- Two arc magnets are glued into a steel tube of 39 mm bore. This part sets their depth and angle while the glue cures, then stays in the motor.
- Datum: the plane of the magnets' front ends. Each magnet spans 135° and runs 34 mm back, which leaves 45° between their edges.
- A spring on the far side pushes each magnet round against this part with 5 N.
- The tube's wall is 1.5 mm thick and has two 2.5 mm holes on the gap's middle line, 6.5 and 20.5 mm behind the datum. A ring hugs the tube outside, so nothing may stand out of the holes.
- A 28 mm rotor turns inside. The tube's floor is 6 mm ahead of the datum.
- The magnets slide in from the rear.
- 500,000 a year.

Two stops are needed, one for depth and one for angle, and a tee gives both in one piece. The shank fills the 45° between the magnets' edges and is 26 mm long, so each edge lies along it and can't tilt. The head spans 75° and reaches 15°, about 5 mm, in front of each magnet's end.

Two 2.4 mm pegs place the tee in the wall with 0.1 mm of play. So loose, they can't keep it from dropping toward the rotor: it is glued to the tube as the magnets are, over a gap of 0.03 mm. The pegs end 0.3 mm below the tube's outer face, clear of the ring. The body is about 1.5 mm thick and stays 4 mm away from the rotor.

Glass-filled nylon is stiff enough for 5 N and doesn't short the magnets' field as steel would. It is moulded with the parting on the face that lies against the tube, so pegs and body draw along one line. The shank's rear corners are chamfered to lead the magnets in.

The model, in CadQuery:

```python
"""Magnet stay. A tee, pegged into the can's wall at +x. The magnets' ends stand on its head at z = 0, and their edges on its shank."""

import math

import cadquery as cq

CAN_D = 42
CAN_T = 1.5
CAN_BORE = CAN_D - 2 * CAN_T
STAY_HOLE = 2.5  # for the magnet stay's pegs, under the flux ring
STAY_HOLE_Z = (-14, -28)  # from the can's outer front face, as is MAGNET_Z; the part's own z = 0 is at the magnets' ends
MAGNET_ARC = 135
MAGNET_Z = -7.5
GLUE_GAP = 0.03
STAY_T = 1.5  # a stay sets the magnets' depth and angle, in place of stops lanced in the can's wall
STAY_L = 26
STAY_HEAD_L = 2.5
STAY_HEAD_ARC = 75
STAY_PLAY = 0.1
STAY_PEG_H = 1.2
LEAD_IN = 0.3


def radial(radius, angle):
    return radius * math.cos(math.radians(angle)), radius * math.sin(math.radians(angle))


def sector(inner, outer, middle, arc):
    first, last = middle - arc / 2, middle + arc / 2
    return (
        cq.Workplane("XY")
        .moveTo(*radial(inner, first))
        .lineTo(*radial(outer, first))
        .threePointArc(radial(outer, middle), radial(outer, last))
        .lineTo(*radial(inner, last))
        .threePointArc(radial(inner, middle), radial(inner, first))
        .close()
    )


inner, outer = CAN_BORE / 2 - STAY_T, CAN_BORE / 2 - GLUE_GAP
stay = (
    sector(inner, outer, 0, 180 - MAGNET_ARC)
    .extrude(-STAY_L)
    .faces("<Z")
    .edges("%LINE")
    .chamfer(2 * LEAD_IN)
)
head = sector(inner, outer, 0, STAY_HEAD_ARC).extrude(STAY_HEAD_L)
pegs = (
    cq.Workplane("YZ", origin=(CAN_BORE / 2 - STAY_T / 2, 0, 0))
    .pushPoints([(0, z - MAGNET_Z) for z in STAY_HOLE_Z])
    .circle((STAY_HOLE - STAY_PLAY) / 2)
    .extrude(STAY_T / 2 + STAY_PEG_H)
)

result = stay.union(head).union(pegs).faces(">X").edges().chamfer(LEAD_IN)
```
